Our microphone's fork has a socket for 5/8-27 stands. We need something that lives in that socket and brings it down to 3/8-16, both for smaller stands and for a flanged bush that holds the microphone to its rim clip.

Measured from the fork's base, the socket is threaded for 12.5 mm, then runs on as a plain 14.95 mm bore to a flat floor at 14.5 mm. The bush has 10 mm of 3/8-16 thread and a flange 11.6 mm across. The fork's base has to sit on the clip's arm, so nothing but that flange may stand out. The clip's screw pulls outward with about 800 N. Users must be able to remove the part with an ordinary tool. Quantity is 20,000 a year.

I make it 14.2 mm long, so it seats on the socket's floor and its outer face lies 0.3 mm inside the fork's base.

The socket's thread stops short of the floor, so the outer thread has to stop too. The last 3.5 mm is a plain nose, 14 mm across, which passes the 14.95 mm bore. A 45 degree cone leads from thread to nose. About 9 mm of full thread remains, and 800 N over π × 15 × 9 × 0.5 mm² is only about 4 MPa in shear.

The 3/8-16 thread runs right through, which avoids a blind tap and gives a stand the whole length. The wall at the nose is still 2.2 mm. A slot 2.2 mm wide and 1.2 mm deep across the outer face takes a flat driver. The blade has to span the 9.5 mm bore, and standard blades that wide are at least 1.6 mm thick, so a 1.5 mm slot would shut them all out. The slot is sized for a 12 x 2 mm blade, which bears on 1.2 mm of brass at each side of the bore.

Brass turns and threads cleanly and won't rust into the zinc socket. It is turned and threaded from bar, and the slot is milled.

CAD program (CadQuery, mm):

```python
"""Adapter. It fits the fork to a 3/8-16 stand, or to the clip's flanged bush. Z runs from its outer face, 0.3 inside the fork's base, to the socket's floor."""

import cadquery as cq

STAND_D = 15.875
ADAPTER_L, ADAPTER_NOSE_D, ADAPTER_NOSE, DRIVER_W, DRIVER_DEPTH = 14.2, 14, 3.5, 2.2, 1.2  # the slot takes a 12 x 2 blade
SMALL_STAND_D = 9.525
EDGE = 0.6


def driver_slot():
    return cq.Workplane("XY").box(2 * STAND_D, DRIVER_W, DRIVER_DEPTH, centered=(True, True, False))


r, bore_r, nose_r, shoulder = STAND_D / 2, SMALL_STAND_D / 2, ADAPTER_NOSE_D / 2, ADAPTER_L - ADAPTER_NOSE
adapter = (
    cq.Workplane("XZ")
    .polyline([
        (bore_r, 0),
        (r - EDGE, 0),
        (r, EDGE),
        (r, shoulder - r + nose_r),
        (nose_r, shoulder),
        (nose_r, ADAPTER_L),
        (bore_r, ADAPTER_L),
    ])
    .close()
    .revolve(360, (0, 0, 0), (0, 1, 0))
    .cut(driver_slot())
)

result = adapter
```
